- Carries a cart-lifting robot's screw lift, motor, gears and guides.
- Datum: lift axis; y rearward.
- Below: two 20 mm bars at x ±140, with M8 threads at y -85, 20 and 110 and 8 mm dowels at y -40; a cross beam with M8 threads at (±140, 170).
- Above: bearing housing, 180 mm outside, with six M6 screws (from 30°) and two 6 mm dowels (0°, 180°) on a 166 circle. A 114 mm hub passes through.
- Gearmotor on top at (0, -190), shaft down: 50 mm pilot, M5 at 45° on a 70 circle. Its 65 mm pinion turns 3 mm below.
- Idler stud: 14 mm pilot at (0, -117.5).
- Guides on top, M8 from below: x ±122, y -91, -17, 148, 192.
- Switch bracket: M4 at (-84, -128), (-72, -128). Grease nipple: M6 at (-30, -147.5).
- Side beams: x ±150.
- 10.3 kN down through the housing.
- 300 a year.

Everything that must line up in the lift meets on this plate, so it is one piece of S355, 12 mm thick. The laser cuts the outline. The holes are drilled and reamed in one jig, and the motor's pilot is bored on the mill, where the left dowel's slot is cut too.

Half the load, 5.15 kN, acts about 94 mm inside each bar. Across the 118 mm centre hole at least 105 mm of plate is left, so even without the housing's help the stress is 484 N m / (105 x 12² / 6) = 190 MPa, against 355.

The four motor screws go in from below and are sunk 5.5 mm. Their heads are 5 mm high and partly over the pinion, which turns only 3 mm away, so proud heads would foul it.

The housing's two dowel holes, 166 mm apart, are reamed with the housing screwed on, gauged from the idler's hole. Reamed separately, they would not take two round dowels. The price is that both are replaced as a pair.

The two 8 mm dowels in the bars stand 280 mm apart in a welded frame that is reamed without this plate. Two round holes would forgive a few hundredths of a millimetre and the frame can be out by tenths, so the plate would not go down over both. Only the right hole is therefore round; the left one, at (-140, -40), is a slot 8 mm wide in y and 9 mm long in x. It gives 0.5 mm either way, as much as the M8 screws have in their 9 mm holes, and still keeps the plate from turning.

The model, in CadQuery:

```python
"""Gear plate."""

import math
import cadquery as cq

SIDES = (1, -1)  # right, then left
CLEAR = {2.5: 2.9, 3: 3.4, 4: 4.5, 5: 5.5, 6: 6.6, 8: 9, 10: 11, 12: 13.5}  # ISO 273 clearance holes
COUNTERBORE = {4: (8, 4.5), 5: (10, 5.5), 8: (15, 8.5)}  # for ISO 4762 heads
DOWEL_GRIP = 0.02


def polar(radius, angle):
    return radius * math.cos(math.radians(angle)), radius * math.sin(math.radians(angle))


def circle_of(across, count, start=0, centre=(0, 0)):
    """The places of a bolt circle."""
    return [(centre[0] + x, centre[1] + y) for x, y in (polar(across / 2, start + 360 * k / count) for k in range(count))]


BEAM_X = 150
BEARER = (20, 25)
GEAR_PLATE_Y = (-105, 200)
BEARER_X = BEAM_X - BEARER[0] / 2
BEARER_SCREWS = (-85, 20, 110)
BEARER_DOWEL = -40
DOWEL_SLOT = (9, 8)  # the left dowel's, long in x: the welded frame may be out by 0.5 either way
PIVOT_Y = 170
MODULE = 2.5
SERVO_PILOT = 50
SERVO_CIRCLE = 70
GEAR_PLATE_T = 12
LIFT_TEETH, IDLER_TEETH, PINION_TEETH = 60, 34, 24
IDLER_Y = -MODULE * (LIFT_TEETH + IDLER_TEETH) / 2
LIFT_MOTOR_Y = IDLER_Y - MODULE * (IDLER_TEETH + PINION_TEETH) / 2
IDLER_NIPPLE = polar(MODULE * IDLER_TEETH / 2, 225)  # above its teeth; the idler carries the grease to both its mates
BEARING_SHOULDER = 114
PILLAR_SCREWS = circle_of(166, 6, 30)
PILLAR_DOWELS = circle_of(166, 2)
IDLER_PILOT = 14
BAR_T = 14
BAR_X = 82
BAR_GAP = 2
OUTER_BAR_X = BAR_X + BAR_T + BAR_GAP
BLOCK_X = OUTER_BAR_X + BAR_T + BAR_GAP
BLOCK = (16, 60, 50)
BLOCK_SCREW = 22
RAIL_SCREW = 37
RAIL_Y = -54
TIE_Y = 170
BLOCK_SCREWS = [(s * (BLOCK_X + BLOCK[0] / 2), TIE_Y + k * BLOCK_SCREW) for s in SIDES for k in SIDES]
LOWER_RAIL_SCREWS = [(s * (BLOCK_X + BLOCK[0] / 2), RAIL_Y + k * RAIL_SCREW) for s in SIDES for k in SIDES]
LIMIT_X = -78
LIMIT_Y = -112
LIMIT_FOOT = [(-6, -16), (6, -16)]


def outline(points):
    """A closed wire through round corners (x, y, radius)."""
    runs = []
    for before, here, after in zip([points[-1], *points], points, [*points[1:], points[0]]):
        p, r = cq.Vector(*here[:2]), here[2]
        u, v = (cq.Vector(*before[:2]) - p).normalized(), (cq.Vector(*after[:2]) - p).normalized()
        half = u.getAngle(v) / 2
        runs.append((p + u * (r / math.tan(half)), p + (u + v).normalized() * (r / math.sin(half) - r), p + v * (r / math.tan(half))))
    start = runs[-1][-1]
    wire = cq.Workplane("XY").moveTo(start.x, start.y)
    for first, middle, last in runs:
        wire = wire.lineTo(first.x, first.y).threePointArc((middle.x, middle.y), (last.x, last.y))
    return wire.close()


def shifted(spots, by):
    return [(x + by[0], y + by[1]) for x, y in spots]


LIFT_MOTOR_SCREWS = circle_of(SERVO_CIRCLE, 4, 45, (0, LIFT_MOTOR_Y))
GEAR_PLATE_SCREWS = [(s * BEARER_X, y) for s in SIDES for y in (*BEARER_SCREWS, PIVOT_Y)]
GEAR_PLATE_DOWELS = [(s * BEARER_X, BEARER_DOWEL) for s in SIDES]
LIMIT_SCREWS = shifted(LIMIT_FOOT, (LIMIT_X, LIMIT_Y))
GEAR_NIPPLE = (IDLER_NIPPLE[0], IDLER_Y + IDLER_NIPPLE[1])

edge, nose, (front, rear) = BEAM_X - 2, LIFT_MOTOR_Y - 36, GEAR_PLATE_Y
right = [(80, 130, 20), (104, rear, 5), (edge, rear, 5), (edge, front, 5), (42, front, 15), (42, nose, 10)]
left = [(-42, nose, 10), (-42, LIMIT_Y - 26, 8), (LIMIT_X - 16, LIMIT_Y - 26, 5), (LIMIT_X - 16, front, 10), (-edge, front, 5), (-edge, rear, 5), (-104, rear, 5), (-80, 130, 20)]
part = (
    outline(right + left)
    .extrude(GEAR_PLATE_T)
    .pushPoints([(0, 0)])
    .circle(BEARING_SHOULDER / 2 + 2)
    .cutBlind(GEAR_PLATE_T)
    .pushPoints(GEAR_PLATE_DOWELS[1:])
    .slot2D(*DOWEL_SLOT)
    .cutBlind(GEAR_PLATE_T)
)
for d, spots in ((SERVO_PILOT, [(0, LIFT_MOTOR_Y)]), (IDLER_PILOT, [(0, IDLER_Y)]), (6, [*PILLAR_SCREWS, GEAR_NIPPLE]), (6 - DOWEL_GRIP, PILLAR_DOWELS), (4, LIMIT_SCREWS), (8, GEAR_PLATE_DOWELS[:1]),
                 (CLEAR[8], GEAR_PLATE_SCREWS + BLOCK_SCREWS + LOWER_RAIL_SCREWS), (CLEAR[5], LIFT_MOTOR_SCREWS)):
    part = part.pushPoints(spots).circle(d / 2).cutBlind(GEAR_PLATE_T)
head_d, head_depth = COUNTERBORE[5]
part = part.pushPoints(LIFT_MOTOR_SCREWS).circle(head_d / 2).cutBlind(head_depth)

result = part
```
